We need the lower half of a clamp that joins the two ends of a toothed belt and travels with them; 200 a year.

Datum: the point where the ends butt, on the belt's face between its teeth. The teeth point down: AT5, 5 pitch, 1.2 high, 2.5 across the tip, 25 degree flanks, belt 16 wide. Each end may pull with up to 950 N.

A cover closes from above. It lands on both sides of the belt, 1.3 below the datum, and is held by M4 screws at x ±10 and ±25, y ±12.5.

The clamp runs in a channel 38 wide whose floor is 7.38 below the datum. At the worst overrun a pulley stands 53.5 away along the belt, with its axis 19.4 below the datum. It has a 36.4 track between 44 mm flanges, 17.4 apart. Nothing may touch it. Dry indoor air.

The teeth must hold 950 N in little height, so the plate is C45, milled from flat bar and blackened. It is 6.5 thick, which leaves 0.88 above the channel's floor, and 36 wide, 1 clear each side.

Sixteen grooves at 5 pitch give each belt end eight teeth. They are 1.3 deep for a 1.2 tooth, so the belt rests on its face between the teeth and not on their tips. By the rating for a pulley, eight teeth hold only about 450 N. The cover's squeeze has to keep them from riding out, and that needs a pull test.

Eight teeth a side make the plate 81 long, too long to stay clear of the pulley at full width. Only the middle 62 is wide and carries the eight M4 threads, each 5.2 long. The ends are 16 wide and 3.5 thick, so they pass between the flanges and could travel 4 further before they touch the track.

The part in build123d (millimetres):

```python
"""Belt clamp."""

import math
from build123d import *

UP = (0, 0, 1)
DOWN = (0, 0, -1)
SIDES = (-1, 1)
BELT_PITCH = 5
BELT_W = 16
TOOTH_TIP = 2.5
TOOTH_ANGLE = 25
FLANK = math.tan(math.radians(TOOTH_ANGLE))
CLAMP_TEETH, CLAMP_GROOVE, CLAMP_W, CLAMP_T = 8, 1.3, 36, 6.5  # eight teeth and four screws to each end, as on a standard AT5 clamp plate
CLAMP_PLATE_L, LUG_L, LUG_R = 2 * CLAMP_TEETH * BELT_PITCH + 1, 62, 3.5
CLAMP_GROOVES = [(k + 0.5) * BELT_PITCH for k in range(-CLAMP_TEETH, CLAMP_TEETH)]
CLAMP_ROW = 12.5
CLAMP_SCREW_X = (10, 25)
TIP_T = 3.5


def outline(corners):
    """A sketch through corners (u, v) or (u, v, radius)."""
    with BuildSketch() as sketch:
        Polygon(*[corner[:2] for corner in corners], align=None)
        for u, v, radius in [corner for corner in corners if len(corner) == 3]:
            fillet(sketch.vertices().sort_by_distance((u, v, 0))[0], radius)
    return sketch.sketch


def facing(points, normal):
    """Places on a face that looks along normal."""
    return Locations(*[Plane(point, z_dir=normal).location for point in points])


def bore(diameter, depth):
    Cylinder(diameter / 2, depth, align=(Align.CENTER, Align.CENTER, Align.MAX), mode=Mode.SUBTRACT)


def block(x, y, z, mode=Mode.ADD):
    """A box between two values on each axis."""
    with Locations((min(x), min(y), min(z))):
        Box(abs(x[1] - x[0]), abs(y[1] - y[0]), abs(z[1] - z[0]), align=Align.MIN, mode=mode)


def span(size):
    return -size / 2, size / 2


CLAMP_QUARTER = [(CLAMP_PLATE_L / 2, BELT_W / 2), (LUG_L / 2, BELT_W / 2, LUG_R), (LUG_L / 2, CLAMP_W / 2, LUG_R)]
CLAMP_HALF = [(x, -y, *r) for x, y, *r in reversed(CLAMP_QUARTER)] + CLAMP_QUARTER
CLAMP_OUTLINE = CLAMP_HALF + [(-x, *rest) for x, *rest in reversed(CLAMP_HALF)]
CLAMP_HOLES = [(i * x, k * CLAMP_ROW) for i in SIDES for x in CLAMP_SCREW_X for k in SIDES]
CLAMP_TIPS = [(i * LUG_L / 2, i * CLAMP_PLATE_L / 2) for i in SIDES]

floor = TOOTH_TIP / 2
mouth = floor + CLAMP_GROOVE * FLANK
with BuildPart() as clamp:
    extrude(outline(CLAMP_OUTLINE), amount=CLAMP_T, dir=DOWN)
    for side in SIDES:
        block(span(CLAMP_PLATE_L), (side * BELT_W / 2, side * CLAMP_W / 2), (-CLAMP_GROOVE, 0), Mode.SUBTRACT)
    with BuildSketch(Plane.XZ):
        with Locations(*[(x, 0) for x in CLAMP_GROOVES]):
            Polygon((-floor, -CLAMP_GROOVE), (floor, -CLAMP_GROOVE), (mouth, 0), (-mouth, 0), align=None)
    extrude(amount=BELT_W / 2, both=True, mode=Mode.SUBTRACT)
    for tip in CLAMP_TIPS:
        block(tip, span(CLAMP_W), (-CLAMP_T, -TIP_T), Mode.SUBTRACT)
    with facing([(x, y, 0) for x, y in CLAMP_HOLES], UP):
        bore(4, CLAMP_T)

result = clamp.part
```
